This closes the bottom of a small IP54 switch cabinet, 205 mm wide and 240 mm deep outside, whose walls are welded on top of it. Two foot bars, 20 mm wide, are welded below, 87.5 mm to either side of the middle. M8 floor anchors come up through them 75 mm forward of the middle, and their nuts tighten on this piece over washers. Five cables enter in a field 56 mm wide and 50 mm deep, its middle 41 mm to the right and 18 mm forward. A bought entry plate, 78 x 72 mm with its gasket, seals round them and is held by two M5 screws, 92 mm apart from front to back and 42 mm to the right. Sixty a year, for dusty halls.

Threads and anchors set the thickness. At 5 mm, S235 plate takes six turns of M5 for the entry plate and bears the M8 nuts on their washers, with the foot bars right beneath them. Thinner sheet would need welded nuts, each one more place to seal.

The outline is 205 x 240 mm with 2 mm corners, flush with the cabinet's sides and back; in front it runs on under the door.

The cable window is 68 x 62 mm. It clears the field of cables by 5 mm or more all round, and still leaves the entry plate's gasket 5 mm of metal on every side. The window's corners have a 3 mm radius.

The two anchor holes are 9 mm. Everything is laser cut in one pass, then the M5 holes are tapped. At this size the piece fits the tumbler, so its edges need no hand work. Powder coating follows once the cabinet is welded.

CAD program (CadQuery, mm):

```python
"""Cabinet floor."""

import cadquery as cq

CLEAR = {4: 4.5, 5: 5.5, 6: 6.6, 8: 9, 10: 11, 12: 13.5, 16: 17.5, 20: 22}


def row(count, pitch):
    """Evenly spaced places about zero."""
    return [(k - (count - 1) / 2) * pitch for k in range(count)]


def grid(xs, ys):
    return [(x, y) for x in xs for y in ys]


CABINET_W = 205
CABINET_D = 240
CAP_T = 5
FOOT_BAR_XS = row(2, 175)
STAY_Y = -75
ENTRY_AT = (42, -18)
ENTRY_YS = row(2, 92)
ENTRY_WINDOW = (68, 62)


def oblong(centre, size, radius):
    """A plate of the cap's thickness with rounded corners."""
    return (
        cq.Workplane("XY")
        .center(*centre)
        .rect(*size)
        .extrude(CAP_T)
        .edges("|Z")
        .fillet(radius)
    )


ENTRY_TAPS = grid([ENTRY_AT[0]], [ENTRY_AT[1] + y for y in ENTRY_YS])
STAYS = grid(FOOT_BAR_XS, [STAY_Y])


def make_cabinet_roof():
    return oblong((0, 0), (CABINET_W, CABINET_D), 2)


floor = (
    make_cabinet_roof()
    .cut(oblong(ENTRY_AT, ENTRY_WINDOW, 3))
    .faces(">Z")
    .workplane(origin=(0, 0, 0))
    .pushPoints(ENTRY_TAPS)
    .hole(5)
    .faces(">Z")
    .workplane(origin=(0, 0, 0))
    .pushPoints(STAYS)
    .hole(CLEAR[8])
)

result = floor
```
